Inside a hollow robot joint, cables must be kept off a rotor that turns at 2,400 rpm. The same tube has to carry the output's angle back to an encoder at the rear.

The datum is the output bearing's front face, plus forward. The bearing's inner ring has a 26 mm bore for the first 10 mm, then 22.1 mm back to -25.5. A spigot on the next part fills the first 2 mm of the 26 mm bore. That part's bore is 22.2 mm, and cables cross it in grooves whose floor is at +14.5.

Behind, the rotor's bore is 23 mm, from -50.5 to -134. A lip seal for a 22 mm shaft runs between -50.5 and -46.5. The encoder's hub, 22.04 mm bore, lies from -145.1 to -138.6. The cable bundle is 16 mm thick. We need 300 a year.

A steel tube keeps a thin wall straight and gives the seal a ground track. I turn it from drawn C45 tube with light cuts. It is 22 mm outside and 19 inside, so the bundle has 3 mm to spare and the rotor 0.5 mm of air all round.

Only a short collar is pressed in: 26.03 mm across and 7.9 long, against the step at -10. It ends just behind the spigot. Everything else slides, so pressing doesn't scratch the seal's track.

The collar and the seat for seal and encoder are ground in one setting. The encoder centres on this tube, so run-out between the two would show up as an angle error.

Plain drawn C45 is too soft for the seal's track. At 2,400 rpm the lip runs at 2.8 m/s and needs about 45 HRC, and the drawn tube has less than 25. So I have the band from -53 to -44 induction-hardened before it is ground. The 1.5 mm wall hardens right through there, so it is tempered to about 50 HRC, and the turned outside keeps 0.3 mm on the diameter for grinding away the distortion.

The tube is 159.1 mm long. Its front end stops at +14, half a millimetre below the cable grooves, and both ends of the bore are chamfered to spare the insulation.

The model, in build123d:

```python
"""Large guide tube. The brief's datum, the output bearing's front face, is at z = 47.5; z = 0 is the face on which the drive is screwed to its link."""

from collections import namedtuple
from dataclasses import dataclass
from functools import cache
from build123d import *

DOWELS = {3: 8, 4: 12, 5: 10, 6: 12}
TIGHT = 0.03
Bolts = namedtuple("Bolts", "d length count circle start")
TUBE_SEAT, SENSOR_SPIGOT = 10, 2  # the guide tube's collar is pressed in between them, in the output bearing's bore
SEAL_LAND = 1
ANGLE_ENCODER_T = 7
PILOT = 2
BOARD_T = 1.6
CARRIER_H = 6
END_WINDING, WINDING_INSET, WINDING_GAP = 4, (1.5, 3), 1.5  # it stands out of the stator's iron at each end: length, from bore and outside, room all round it
LEAD_GROOVE = (2, 1.5)  # width and depth; the strain gauges' leads are potted in it, between the hub's screws


@dataclass(frozen=True)
class Drive:
    """One size of joint. Z runs toward the output, from the face on which the drive is screwed to its link."""
    size: int
    od: float  # of output bearing and gear housing
    pilot: float
    flange: tuple  # diameter, thickness
    seam: float  # the link's skirt ends here
    seat: float  # thickness of the link's seat
    front: float  # the gear housing ends here
    bearing: tuple  # crossed roller: bore, inner ring, width
    cup: tuple  # flexspline: diameter, boss, length to the circular spline, pilot bore
    spline: float
    stator: tuple  # its iron: diameter, bore, length
    ball: tuple  # rotor bearings: bore, outside, width
    ball_number: int
    spring: tuple  # their wave washer: thickness, waves
    shoulder: float  # of the rotor shaft
    shaft_seal: tuple  # between gear and motor: outside, width
    tube: tuple  # cable guide: outside, bore
    brake: tuple  # diameter, length
    encoder: float
    board: tuple  # diameter, bore
    lead: tuple  # the motor lead's hole: radius, diameter
    sensor: tuple  # hub radius, hub height, disc thickness
    slots: tuple  # radius, width, spoke
    socket: float  # thickness of the driven link's flange
    seal: tuple  # outside, width
    dowel: float
    mount: Bolts  # drive to link
    tie: Bolts  # through bearing, gear housing and spline
    boss: Bolts  # flexspline to bearing
    boss_pins: Bolts
    hub: Bolts  # sensor to bearing; they stand between the spokes
    hub_pins: Bolts
    rim: Bolts  # sensor to the driven link
    rear: Bolts  # brake and cap to the motor housing
    posts: Bolts  # output encoder and board to brake

    spline_front = property(lambda d: d.front - d.cup[2])
    spline_rear = property(lambda d: d.spline_front - d.spline)
    web = property(lambda d: d.spline_rear - PILOT - d.shaft_seal[1] - SEAL_LAND - d.ball[2])
    iron_front = property(lambda d: d.web - 1)
    iron_rear = property(lambda d: d.iron_front - d.stator[2])
    motor_end = property(lambda d: d.iron_rear - END_WINDING)
    winding = property(lambda d: (d.stator[1] + 2 * WINDING_INSET[0], d.stator[0] - 2 * WINDING_INSET[1]))
    recess = property(lambda d: (d.winding[0] - 2 * WINDING_GAP, d.winding[1] + 2 * WINDING_GAP))  # for the end windings, in housing and cap
    front_recess = property(lambda d: d.iron_front + END_WINDING + WINDING_GAP)
    rear_recess = property(lambda d: d.motor_end - WINDING_GAP)
    cap_rear = property(lambda d: d.motor_end - d.ball[2])
    brake_bore = property(lambda d: d.brake[0] - 6)
    brake_rear = property(lambda d: d.cap_rear - d.brake[1])
    board_rear = property(lambda d: d.brake_rear - CARRIER_H - BOARD_T)
    tube_rear = property(lambda d: d.board_rear - ANGLE_ENCODER_T)
    output = property(lambda d: d.front + d.bearing[2])
    sensor_rear = property(lambda d: d.output + d.sensor[1])
    top = property(lambda d: d.sensor_rear + d.sensor[2])
    sensor_od = property(lambda d: d.od + 3)
    window = property(lambda d: 2 * d.slots[0] + d.slots[1])


LARGE = Drive(size=32, od=112, pilot=90, flange=(134, 7), seam=13, seat=12, front=25, bearing=(26, 80, 22.5), cup=(81, 52, 28, 26), spline=14,
              stator=(94, 62, 26), ball=(30, 42, 7), ball_number=6806, spring=(0.4, 4), shoulder=33.5, shaft_seal=(40, 4), tube=(22, 19), brake=(76, 14), encoder=38, board=(76, 24), lead=(42.5, 6),
              sensor=(36.5, 5, 11), slots=(39.5, 5, 8), socket=13, seal=(124, 6), dowel=6,
              mount=Bolts(5, 16, 8, 123, 0), tie=Bolts(4, 75, 16, 102, 11.25), boss=Bolts(8, 16, 8, 40, 22.5), boss_pins=Bolts(4, DOWELS[4], 4, 46, 0),
              hub=Bolts(6, 20, 12, 58, 15), hub_pins=Bolts(6, DOWELS[6], 2, 40, 60),
              rim=Bolts(6, 16, 8, 100, 0), rear=Bolts(4, 16, 4, 102, 45), posts=Bolts(2.5, 20, 3, 46, 30))


def chamfered(points):
    """An outline's corners; a third number breaks that corner."""
    out = []
    for before, here, after in zip(points[-1:] + points[:-1], points, points[1:] + points[:1]):
        p = Vector(here[:2])
        out += [tuple(p + (Vector(q[:2]) - p).normalized() * here[2])[:2] for q in (before, after)] if len(here) > 2 else [here]
    return out


def outline(points, plane=Plane.XY, radius=0):
    with BuildSketch(plane) as sketch:
        Polygon(*chamfered(list(points)), align=None)
        if radius:
            fillet(sketch.vertices(), radius)
    return sketch.sketch


def turn(profile, at=Pos(), mode=Mode.ADD):
    """Revolves a half section of (radius, z) about Z."""
    revolve(at * outline(profile, Plane.XZ), Axis.Z.located(at), mode=mode)


def guide_tube_profile(d):
    """It keeps the harness off the rotor, and brings the joint's angle back to the output encoder, whose bearing carries its rear end."""
    (r, bore), collar, rear, front = (size / 2 for size in d.tube), (d.bearing[0] + TIGHT) / 2, d.tube_rear, d.top - LEAD_GROOVE[1] - 0.5
    low, high = d.output - TUBE_SEAT, d.output - SENSOR_SPIGOT - 0.1
    return [(bore, rear, 0.4), (r, rear, 0.4), (r, low), (collar, low, 0.3), (collar, high), (r, high), (r, front, 0.3), (bore, front, 0.4)]


@cache
def make_guide_tube(d):
    with BuildPart() as part:
        turn(guide_tube_profile(d))
    return part.part


# The seal's track, from z = -5.5 to 3.5, is induction-hardened, tempered to about 50 HRC and then ground
result = make_guide_tube(LARGE)
```
